The wiping element of a solar panel cleaner is a wear part, replaced with its steel back plate. x counts from its middle, y from the back plate's front edge toward the rear.

- Back plate: 634 x 36, lying 6 above the glass. With it, the pad presses on the glass with about 3 N in all.
- Two pins, 8 across, come through the plate at x ±200, y 18, and reach 2.5 below it. They have 1 of play along x.
- At each end the plate has a notch 11 wide, centred at y 13, from x 286.5 outward. A fixed axle hangs 0.5 into the pad's thickness there.
- Cells to be wiped end at x ±317. The pad may sit up to 2 off centre.
- Water is sprayed on the glass more than 20 ahead of the plate.
- It must hold water and not scratch glass.
- Room in front: 10. 50 a year.

Glass must not be scratched, so the pad is a non-abrasive polyester fleece, 6 mm thick, which also holds water. It comes self-adhesive and is laser-cut, so any outline costs no tool.

The main part is 638 mm long, or 2 mm past each end of the cells, because the pad may sit 2 mm off centre. It is 37 mm deep and covers the plate.

Notches 11 mm wide match the plate's and keep the fleece off the axles. Both prongs wipe, 7.5 mm in front and 18.5 mm behind, so the notch leaves no streak. Two 11 mm holes clear the pins by 1.5 mm all round, so the steel plate takes the towing force and not the fleece.

Along the front a fringe 580 mm long stands 7 mm ahead of the plate. It is cut into fingers by 47 slots, 5 mm wide at 12 mm pitch. With no steel above them, the fingers can bend.

CAD program (CadQuery, mm):

```python
"""Pad. y = 0 is at the fingertips, 7 mm ahead of the back plate's front edge; z = 0 is the face on the glass."""

import cadquery as cq

CELL_L = 157
CELL_GAP = 2
CELL_COLUMNS = 4
FIELD_L = CELL_COLUMNS * (CELL_L + CELL_GAP) - CELL_GAP
STRIP_L = 634
STRIP_W = 55
PAD_OVERRUN = 2  # the pad runs past each end of the cell field by its side play
PAD_L, PAD_W, PAD_T, PAD_SETBACK = FIELD_L + 2 * PAD_OVERRUN, 44, 6, 4
FRINGE_L, FINGER_SLOTS, FINGER_PITCH, FINGER_SLOT, FINGER_L = 580, 47, 12, 5, 7
PAD_Y = PAD_SETBACK - STRIP_W
PIN_X = 200
PIN_Y = -26
PAD_HOLE = 11
AXLE_Y = -31
AXLE_FLAT = 25
AXLE_NOTCH = 11  # pad and back plate are forked round each axle and float past it; both prongs wipe
PINS = [(side * PIN_X, PIN_Y) for side in (-1, 1)]
PAD_HOLES = [(x, y - PAD_Y) for x, y in PINS]

pad = (
    cq.Workplane("XY")
    .moveTo(0, FINGER_L / 2)
    .rect(FRINGE_L, FINGER_L)
    .extrude(PAD_T)
    .moveTo(0, (FINGER_L + PAD_W) / 2)
    .rect(PAD_L, PAD_W - FINGER_L)
    .extrude(PAD_T)
    .pushPoints([(side * STRIP_L / 2, AXLE_Y - PAD_Y) for side in (-1, 1)])
    .slot2D(2 * AXLE_FLAT + AXLE_NOTCH, AXLE_NOTCH)
    .cutBlind(PAD_T)
    .rarray(FINGER_PITCH, 1, FINGER_SLOTS, 1)
    .slot2D(2 * FINGER_L, FINGER_SLOT, 90)
    .cutBlind(PAD_T)
    .pushPoints(PAD_HOLES)
    .circle(PAD_HOLE / 2)
    .cutBlind(PAD_T)
)

result = pad
```
